Carry a rear motor of a small quadcopter, under 2.5 N of thrust and a 20 N crash knock from below. Going inward from the rotor axis, one M2 screw is at 38 mm on the arm's line and a second at 50.0 mm, 2.0 mm forward of it; flat plates clamp the arm from 33.8 mm inward. The second screw lies on the frame's centre plane and must also pass through the opposite arm, which is this same piece turned over, within the thickness of one arm. Going inward, the arm runs 25.5 degrees forward of square to that plane. The motor takes four M2 screws on a 9 mm circle at 45 degrees to the arm, with a shaft clip up to 4 mm across, and a soft guard hooks over the pad's outer diagonals, 8.3 mm from the axis behind and 7.1 mm ahead. The yearly need is 1,000.

Two arms must share a screw without adding height, so each ends in a tongue of half thickness and the pair cross in a half lap. Each then has a closed eye, where butted arms would have only half a hole.

Phenolic laminate, 3 mm thick, is routed; the lap is cleared before the outline frees the piece. At the clamp edge the arm is 6.3 mm wide, and an upward knock gives 20 x 33.8 / 9.5 = 71 MPa. With breakage near 100 MPa that is a thin margin, accepted for a cheap, replaceable part. At the outer screw hole 4.6 mm of width is left, which alone would see 20 x 38 / 7.0 = 109 MPa, so the clamped plates must share the bending there.

The root holes are chamfered on both faces, so that the arm can be used either way up. The lap's shoulder has 0.15 mm of clearance.

CAD program (build123d, mm):

```python
"""Rear arm. It ends in a tongue of half its thickness; the other arm, turned over, lays its own tongue on it."""

import functools
import math
from build123d import *

WHEELBASE = 125
FRONT_TRACK, REAR_TRACK = 102.5, 88.5
MOTOR_Y = math.sqrt(WHEELBASE**2 - ((FRONT_TRACK + REAR_TRACK) / 2) ** 2) / 2
REAR_MOTOR = (REAR_TRACK / 2, MOTOR_Y)
REAR_SWEEP = 25.5
REAR_REACH = 38


def polar(at, length, angle):
    return at[0] + length * math.cos(math.radians(angle)), at[1] + length * math.sin(math.radians(angle))


REAR_NUT = polar(REAR_MOTOR, -REAR_REACH, REAR_SWEEP)
POST = (0, 17)
ROOT_HOLE, LEAD_IN = 2.1, 0.3  # close holes in the sandwich, so that the screws locate the arms; chamfer at a mouth
ARM_T = 3
MOTOR_CIRCLE, MOTOR_HOLE, SHAFT_HOLE = 9, 2.1, 4.5  # four M2 on a 9 mm circle: 1103 to 1204 motors
WAIST = (-7.8, 2.4, 7)
PAD = [(-3.3, -7.2, 0.8), (0, -4.7, 2), (4.3, -7, 0.5), (6.9, -4.4, 0.5), (4.7, 0, 4), (7.8, 5.7, 0.5), (5.7, 7.8, 0.5), (0, 4.7, 2), (-3.3, 7.2, 0.8)]  # the lobes' tips lie under the guard's lips
REAR_FLARE = [(-30, 2.7, 20), (-30, -3.2, 20)]
LAP_X, LAP_T, LAP_GAP = 3.2, ARM_T / 2, 0.15  # the rear arms cross in a half lap, so that each has a whole eye on the post's screw
REAR_TONGUE = [(-LAP_X, 21, 1), (-LAP_X, 15, 1), (0, 13.5, 2)]


def outline(corners):
    """The face inside a closed run of filleted corners and lobes, joined by straight lines."""
    nodes = [(Vector(c[0], c[1]), c[2], c[3] if len(c) > 3 else 0) for c in corners]
    sides = []
    for (a, _, ra), (b, _, rb) in zip(nodes, nodes[1:] + nodes[:1]):
        way = (b - a).normalized().rotate(Axis.Z, math.degrees(math.asin((ra - rb) / (b - a).length)))
        out = Vector(way.Y, -way.X)
        sides.append([a + out * ra, b + out * rb, way])
    for (_, radius, _), before, after in zip(nodes, sides[-1:] + sides, sides):
        setback = radius * math.tan(math.radians(before[2].get_angle(after[2])) / 2)
        before[1], after[0] = before[1] - before[2] * setback, after[0] + after[2] * setback
    edges = []
    for (start, end, way), (onward, _, _) in zip(sides, sides[1:] + sides[:1]):
        assert (end - start).dot(way) > 0, f"fillets overlap at {start}"
        edges += [Edge.make_line(start, end), Edge.make_tangent_arc(end, way, onward)]
    return Face(Wire(edges))


def from_below(places):
    return [Plane(at[:2], z_dir=(0, 0, -1)) for at in places]


def on_arm(motor, sweep, hand, at):
    """A place of the frame, (x, y, ...), in the coordinates of a right-hand arm; hand is -1 if that arm lies turned over."""
    v = (Vector(at[0], at[1]) - Vector(motor)).rotate(Axis.Z, -sweep)
    return (v.X, hand * v.Y, *at[2:])


MOTOR_HOLES = [polar((0, 0), MOTOR_CIRCLE / 2, 45 + 90 * k) for k in range(4)]
on_rear_arm = functools.partial(on_arm, REAR_MOTOR, REAR_SWEEP, 1)
REAR_ARM_HOLES = [on_rear_arm((*REAR_NUT, ARM_T)), on_rear_arm((*POST, LAP_T))]
LAP_SHOULDER = Plane(on_rear_arm((LAP_X + LAP_GAP, POST[1], LAP_T))).rotated((0, 0, -REAR_SWEEP))  # the lap lies toward its -x
flare = REAR_FLARE
root = [on_rear_arm(corner) for corner in REAR_TONGUE]
holes = REAR_ARM_HOLES
lap = LAP_SHOULDER

x, y, r = WAIST
with BuildPart() as part:
    with BuildSketch():
        add(outline([flare[1], (x, -y, r), *PAD, WAIST, flare[0], *root]))
    extrude(amount=ARM_T)
    if lap:
        with Locations(lap):
            Box(3 * LAP_X, 6 * LAP_X, ARM_T, align=(Align.MAX, Align.CENTER, Align.MIN), mode=Mode.SUBTRACT)
    Hole(SHAFT_HOLE / 2)
    with Locations(*MOTOR_HOLES):
        Hole(MOTOR_HOLE / 2)
    with Locations(*holes, *from_below(holes)):
        CounterSinkHole(ROOT_HOLE / 2, ROOT_HOLE / 2 + LEAD_IN, counter_sink_angle=90)

result = part.part
```
